Copper must never touch iron in this servo motor's stator, which has to suit 400 V drives. Your part insulates one slot.

The core is 60 mm long. Measured from the motor's axis along the slot's middle, the slot begins at 34 mm, where it is 9.4 mm wide. It widens to 14.8 mm at 44.1 mm, and its floor rises to a shallow peak at 46.1 mm. A mouth 3 mm wide opens to the bore and must stay free during winding, as a winding needle of 2.2 mm works through it. Afterwards a separate wedge, with a head 1 mm thick, is pushed in lengthwise and shuts the slot behind the mouth. Wire of 0.95 mm will fill the slot on both sides. At each end of the core, the path along the surface from wire to iron must be at least 4 mm. Parts near the coils reach about 125 °C after a peak load. The finished winding is varnished. There are twelve slots a motor, so 72,000 pieces a year.

The slot has one section over its whole length, so a PPS channel is extruded to that section, annealed and cut off. Nothing has to be folded at the winding machine.

The length is 60 + 2 × 4 = 68 mm, which gives the creepage distance at both ends.

The wall is 0.5 mm thick. That costs some copper space, but the channel keeps its shape while the needle lays wire against it. It lines the floor and both flanks, then turns in behind the tooth tips as two lips. These stop at the 3 mm mouth, so the needle's way stays open while the iron behind the tips is covered. The wedge then lies behind the lips and keeps the wire from the bare edges of the mouth. The bends have an inner radius of 0.5 mm.

PET is commonly used up to about 130 °C, but only as stretched film. An extruded channel is not stretched and softens from about 80 °C. With 125 °C nearby it can shrink, lose its shape and fall short of the 4 mm at the ends, so PET misses the need here. The channel is therefore of PPS, good for about 200 °C, and is annealed before it is cut off, so that it does its shrinking before it gets its length. PPS resists tracking less well than PET, but the 4 mm still suffice: at 400 V and pollution degree 2, IEC 60664-1 asks no more of PPS. The wedge is drawn in PET too and lies against the same coils, so its designer is asked to change it to PPS as well, with its shape unchanged. The copper's own temperature still has to be measured on the first motors.

CAD program (FreeCAD, mm):

```python
"""Slot liner. Lines the slot's floor and flanks, and turns in behind the tooth tips; it stands out of the core by the creepage."""

import math

import FreeCAD as App
import Part
from FreeCAD import Vector

STACK_FRONT = 37.5
STACK_REAR = 103.5
SLOTS = 12
END_PLATE_T = 3
CORE_FRONT = STACK_FRONT + END_PLATE_T
CORE_REAR = STACK_REAR - END_PLATE_T
CORE_LENGTH = CORE_REAR - CORE_FRONT
TOOTH_W = 8.5
TIP_BACK = 34
SLOT_MOUTH = 3
YOKE = 44.5
HALF_PITCH = 180 / SLOTS
LINER_T = 0.5
LINER_BEND = 0.5
CREEPAGE = 4  # from wire to iron, as IEC 60664-1 asks at 400 V
LINER_LENGTH = CORE_LENGTH + 2 * CREEPAGE


def polar(radius, angle):
    return radius * math.cos(math.radians(angle)), radius * math.sin(math.radians(angle))


def slot_corners(inset=0.0):
    """Half a slot about +x, inside its walls by inset: the corner behind the tip, the one at the yoke, the apex."""
    c, s = polar(1, HALF_PITCH)
    side, yoke = TOOTH_W / 2 + inset, YOKE - inset
    return [(TIP_BACK + inset, ((TIP_BACK + inset) * s - side) / c), (yoke * c + side * s, yoke * s - side * c), (yoke / c, 0)]


def both_sides(half):
    """A closed outline from its half on +y."""
    return [(x, -y) for x, y in half] + [(x, y) for x, y in half[::-1] if y]


def skin(inset):
    """The slot's full length, inside its walls by inset, with its corners rounded."""
    points = [Vector(x, y, 0) for x, y in both_sides(slot_corners(inset))]
    prism = Part.Face(Part.makePolygon(points + points[:1])).extrude(Vector(0, 0, LINER_LENGTH))
    corners = [e for e in prism.Edges if e.BoundBox.ZLength > LINER_LENGTH / 2]
    return prism.makeFillet(LINER_BEND + LINER_T - inset, corners)


# PPS, annealed before it is cut off; extruded PET would soften beside the coils
liner = skin(0).cut(skin(LINER_T))
mouth = Part.makeBox(4 * LINER_T, SLOT_MOUTH, LINER_LENGTH, Vector(TIP_BACK - 2 * LINER_T, -SLOT_MOUTH / 2, 0))
liner = liner.cut(mouth)

result = liner
Part.show(result)
```
